The lower port of our shielded receptacle needs a bottom that closes it electrically and guides the module. It goes on from below after the side walls are in place, and must not drop afterwards.

Datum: mouth x = 0, counted rearward; the walls' lower edges z = 0.

- Walls: 14.0 apart, 0.25 thick, notched 0.25 deep at x 0.85–2.35, 7.35–10.35, 20.65–26.35, 36.65–42.35 and 44.65–47.85, and 0.7 deep below the catches, 3.3 wide at x 4.2 and 4.1 wide at x 15.5 and 31.5.
- Catches on the outside of each wall: x 4.2 (1.0 wide), 15.5 and 31.5 (1.8 wide). They lean out 0.3, with tips at z 3.57.
- Wall feet, 1.2 wide, pass down to the board at x 15.5 and 31.5.
- The module slides at z 0.25. The board is at z -0.5, and the connector's body starts at x 48.8. Its nose reaches forward to x 38.4, from z 3.85 up.
- A grounding strip is hemmed over the front edge, 11.5 wide. Another on each wall's outside arches over the front catch.

Cooling air should get through. We need 300,000 a year.

The module's sliding face is at z 0.25 and the notches are 0.25 deep, so 0.25 mm strip fills both exactly. I use nickel silver, which needs no plating, from a progressive die.

The plate is 13.9 mm wide between the walls. Ledges reach out under them at the notches, so the floor bears up against the walls, which set its height. Three ears a side fold up outside the walls, each with a window 1.8 mm high. The window's top edge is at z 3.6, only 0.03 above the catch's tip, so the floor can hardly drop. The front ear is narrower, 3.0 mm against 3.8, to match its smaller catch.

Openings let the wall feet through, and the front edge is set back for the strip's hem. Twelve 2 mm vents pass air. The plate ends at 47.7, 1.1 mm short of the connector's body.

The model, in CadQuery:

```python
"""Floor. Closes the lower port; six windowed ears snap over the shell's catches.
The mouth is at x = 0 and rearward is -x here; the walls' lower edges are at z = 0."""

import cadquery as cq

T, BEND_R = 0.25, 0.25  # nickel silver strip, inside radius
PORT_W = 14
PLAY, CLEAR = 0.05, 0.15
INNER = PORT_W / 2
OUTER = PORT_W / 2 + T
VENT_D = 2
VENT_X = -12
VENT_PITCH = 4.5
TOP_ROWS = 4
FOOT_W = 1.2
FLOOR_L = 47.7
LEDGES = [(-FLOOR_L, -44.8), (-42.2, -36.8), (-26.2, -20.8), (-10.2, -7.5)]  # they lie under the side walls
FOOT_X, EAR_W, EAR_H, EAR_R, EAR_LEG, EAR_NOTCH = [-15.5, -31.5], 3.8, 4.9, 0.6, 0.8, 0.7
EARS = [(x, EAR_W) for x in FOOT_X] + [(-4.2, 3)]  # x, width; the front one lies under the grounding strip on the wall's outside
LEDGES += [(-2.2, -1)]
WINDOW_H = 1.8
WINDOW_TOP = 3.6
SPRING_T = 0.05
RIM = T / 2 + SPRING_T  # the rim is notched so deep, and the hems end flush with the mouth
BAND_CHAMFER = 1
SHORT_FINGERS = 6
FINGER_PITCH = 2.33
FINGER_GAP = 0.45


def span(x0, x1, y0, y1, height):
    """A block between its edges, standing on the XY plane."""
    return (
        cq.Workplane("XY")
        .center((x0 + x1) / 2, (y0 + y1) / 2)
        .rect(x1 - x0, y1 - y0)
        .extrude(height)
    )


def channel(half_width, bottom, radius):
    """A block along the floor with its two lower edges rounded."""
    return (
        span(-FLOOR_L, 0, -half_width, half_width, EAR_H - bottom)
        .translate((0, 0, bottom))
        .edges("|X and <Z")
        .fillet(radius)
    )


def ear(x, width):
    """The side view of a pair of ears, right across the floor."""
    window = (
        cq.Workplane("XY")
        .box(width - 2 * EAR_LEG, 2 * PORT_W, WINDOW_H)
        .edges("|Y")
        .fillet(CLEAR)
        .translate((0, 0, WINDOW_TOP - WINDOW_H / 2))
    )
    return (
        cq.Workplane("XY")
        .box(width, 2 * PORT_W, EAR_H, centered=(True, True, False))
        .edges("|Y and >Z")
        .fillet(EAR_R)
        .cut(window)
        .translate((x, 0, 0))
    )


def staggered_vents(columns):
    return [(VENT_X - i * VENT_PITCH, y) for i in columns for y in ((-TOP_ROWS, TOP_ROWS) if i % 2 else (0,))]


def spring_half(fingers):
    return (fingers * FINGER_PITCH - FINGER_GAP) / 2


def rim_notch(fingers):
    """Room for a spring's hem."""
    half = spring_half(fingers) - BAND_CHAMFER + CLEAR
    return span(-RIM, 0, -half, half, T)


bent_strip = channel(OUTER + T, 0, BEND_R + T).cut(channel(OUTER, T, BEND_R))

floor = span(-FLOOR_L, 0, -INNER + PLAY, INNER - PLAY, T)
for x0, x1 in LEDGES:
    floor = floor.union(span(x0, x1, -OUTER, OUTER, T))
floor = floor.cut(rim_notch(SHORT_FINGERS))
for x, width in EARS:
    floor = floor.union(bent_strip.intersect(ear(x, width)))

vents = (
    cq.Workplane("XY")
    .pushPoints(staggered_vents(range(8)))
    .circle(VENT_D / 2)
    .extrude(EAR_NOTCH + PLAY)
)
notches = (  # the shell's feet pass here
    cq.Workplane("XY")
    .pushPoints([(x, y) for x in FOOT_X for y in (-OUTER, OUTER)])
    .rect(FOOT_W + 2 * CLEAR, 4 * T)
    .extrude(EAR_NOTCH + PLAY)
)

result = floor.cut(vents).cut(notches)
```
